- Job: the visible floor of a lidar slot that runs round a robot's base. It must also hide the posts and cables that cross the slot.
- Datum: the lower deck's top face and the robot's axis, x forward, in mm.
- Lidar: 76 across at x 162, beam 19.5 up. It needs at least 240 degrees of clear view, centred on the front.
- Posts: 16 across, at (40, ±98) and (−104, ±110).
- Cable ways: 30 across, at (92, 0) and (−76, −90), with rims 33 across.
- Ceiling: 29 up outside radius 198, 31 up inside it. From the inner part hang six M6 screw heads, 3.3 high, at radius 64.5.
- Shell: inside radius 222, but 220 at the front, where a window's frame reaches 3 up.
- M4 screws pass down at radius 210, at 18, 47, 57 and 123 degrees either side of the front.
- Stray reflections disturb the lidar.
- No load but dusting. 150 a year.

Posts and cables have to cross the beam somewhere, so I gather them in one blind sector behind the lidar and cover it with a raised island. The rest stays a flat disc of radius 219.5 mm, which fits inside the shell and clears the window's frame by 0.5 mm.

The island's nose is at x 119, and its sides run back at 45 degrees. Seen from the lidar they leave about 266 degrees open. It is 27 mm high, 4 mm under the ceiling and 0.7 mm under the screw heads there, and stays within radius 192.

Floor and island are one vacuum-formed sheet of 2 mm ABS, black against reflections. The walls lean 5 degrees and the plan's corners are rounded 25 mm, so that the sheet draws evenly and leaves the mould. A formed sheet can't follow a sharp foot, so the island's foot has a radius of 2 mm on the visible side and 4 mm underneath, which ends 1.3 mm short of the lidar's hole.

The router then opens it: 80 mm for the lidar, 18 mm for each post, 40 mm for each cable way and 4.5 mm for the eight screws, which also hold the liner down.

The part in CadQuery (millimetres):

```python
"""Slot liner."""

import math
import cadquery as cq

CLEAR = {3: 3.4, 4: 4.5, 6: 6.6}
LUG_R = 210
LUG_FRONT, LUG_SIDE = (18, 47), (33,)  # degrees off each panel's middle
DECK_T = 5
POST_D = 16
DECK_Z = 237
DECK_TOP = DECK_Z + DECK_T
SLOT_POSTS = [(x, side * y) for x, y in ((40, 98), (-104, 110)) for side in (1, -1)]
FRONT_WAY, REAR_WAY, WAY_D = (92, 0), (-76, -90), 30  # cable ways through both decks
LIDAR_X = 162
LIDAR_D = 76
LINER_T, LINER_R = 2, 219.5
ISLAND_TOP, ISLAND_R, ISLAND_NOSE, ISLAND_APEX = 269, 190, 119, 168  # the liner's raised blind sector
ISLAND_FOOT_R = 2  # where its walls meet the floor, on the visible side


def polar(r, angle):
    return r * math.cos(math.radians(angle)), r * math.sin(math.radians(angle))


def either_side(middle, offsets):
    return [middle + side * a for a in offsets for side in (-1, 1)]


LUG_ANGLES = [a for middle, off in ((0, LUG_FRONT), (90, LUG_SIDE), (-90, LUG_SIDE)) for a in either_side(middle, off)]
LUG_SCREWS = [polar(LUG_R, a) for a in LUG_ANGLES]


def holes(points, d):
    return cq.Workplane("XY").pushPoints(points).circle(d / 2).extrude(ISLAND_TOP - DECK_TOP)


def liner_island(inset=0):
    """The liner's raised blind sector, solid, standing on the lower deck."""
    def outline(back, z=0):
        apex = ISLAND_APEX - back * math.sqrt(2)
        nose = ISLAND_NOSE - back
        r = ISLAND_R - back
        y = (apex + math.sqrt(2 * r**2 - apex**2)) / 2  # where the slanted sides meet the round back
        x = apex - y
        wire = (
            cq.Workplane("XY", origin=(0, 0, z))
            .moveTo(nose, nose - apex)
            .lineTo(nose, apex - nose)
            .lineTo(x, y)
            .threePointArc((-r, 0), (x, -y))
            .close()
            .val()
        )
        face = cq.Face.makeFromWires(wire)
        return face.fillet2D(25 - back, face.Vertices()).outerWire()

    height, draft = ISLAND_TOP - DECK_TOP - inset, math.tan(math.radians(5))
    island = cq.Solid.makeLoft([outline(inset), outline(inset + height * draft, height)], True)
    return cq.Workplane(obj=island).faces(">Z").edges().fillet(5 - inset)


liner = (
    cq.Workplane("XY")
    .circle(LINER_R)
    .extrude(LINER_T)
    .union(liner_island())
    .cut(liner_island(LINER_T))
)
for k, r in ((1, ISLAND_FOOT_R), (0, ISLAND_FOOT_R + LINER_T)):  # the island's foot, on the floor's top and then underneath
    floor = liner.faces("|Z").faces(f">Z[{k}]").val()
    liner = liner.newObject(floor.innerWires()[0].Edges()).fillet(r)

for points, d in (
    ([REAR_WAY, (FRONT_WAY[0] - 2, 0)], WAY_D + 10),
    (SLOT_POSTS, POST_D + 2),
    ([(LIDAR_X, 0)], LIDAR_D + 4),
    (LUG_SCREWS, CLEAR[4]),
):
    liner = liner.cut(holes(points, d))

result = liner
```
